One short brace is needed for the wire bow of a foam cutter, 100 a year. The bow has two legs of 19 mm steel tube with a 1.5 mm wall. The rear leg is vertical. The front one leans 2° toward it as it rises.

At the brace's height, 637 mm above the tips, the legs' axes are 217.8 mm apart. Foam passes underneath, up to 600 mm above the tips. The legs begin to bend into the bow's top at about 680 mm, so the brace must stay below that.

A taut wire pulls the tips together with 5.1 N, and the brace has to keep the legs from turning inward. The joint must be closed all round, as the bow is painted white and in plain view.

The wire's pull at the tips puts 5.1 N x 637 mm = 3.2 N m into the brace at most. A steel tube of 19 x 1.5 mm, the same as the legs, sees about 10 MPa from that. Equal diameters also make a neat welded joint, and the brace's underside stays 27 mm above the foam.

Both ends are coped on the mill to fit round the legs. The front cope is cut at 2°, to follow that leg's lean. A full cope between equal tubes would end in two feather-thin ears that burn away in welding. The tube is therefore sawn 4 mm short of each leg's axis, which leaves the ears blunt.

Once both ends are welded the tube is sealed, and hot air inside would blow through the last of the weld. A 3 mm hole in the middle of the underside lets it out. The brace is powder coated with the bow.

The part in build123d (millimetres):

```python
"""Crossbar. Along x from the rear leg's axis, coped to both legs."""

import math
from build123d import *

BOW_D = 19
BOW_SPAN = 240
BOW_SPLAY = 2
CROSSBAR_Z = 637
BOW_WALL = 1.5
VENT_D = 3  # lets the crossbar breathe while it is welded
SPLAY = math.radians(BOW_SPLAY)
CROSSBAR_SPAN = BOW_SPAN - CROSSBAR_Z * math.tan(SPLAY)
COPE_BACK = 4  # the crossbar ends so far short of each leg's axis, which leaves its ears blunt

with BuildPart() as bar:
    with BuildSketch(Plane.YZ.offset(COPE_BACK)):
        Circle(BOW_D / 2)
        Circle(BOW_D / 2 - BOW_WALL, mode=Mode.SUBTRACT)
    extrude(amount=CROSSBAR_SPAN - 2 * COPE_BACK)
    with Locations(Pos(), Pos(CROSSBAR_SPAN, 0, 0) * Rot(0, -BOW_SPLAY, 0)):
        Cylinder(BOW_D / 2, 2 * BOW_D, rotation=(0, 0, 90), mode=Mode.SUBTRACT)
    with Locations((CROSSBAR_SPAN / 2, 0, -BOW_D / 2)):
        Hole(VENT_D / 2, 3 * BOW_WALL)

result = bar.part
```
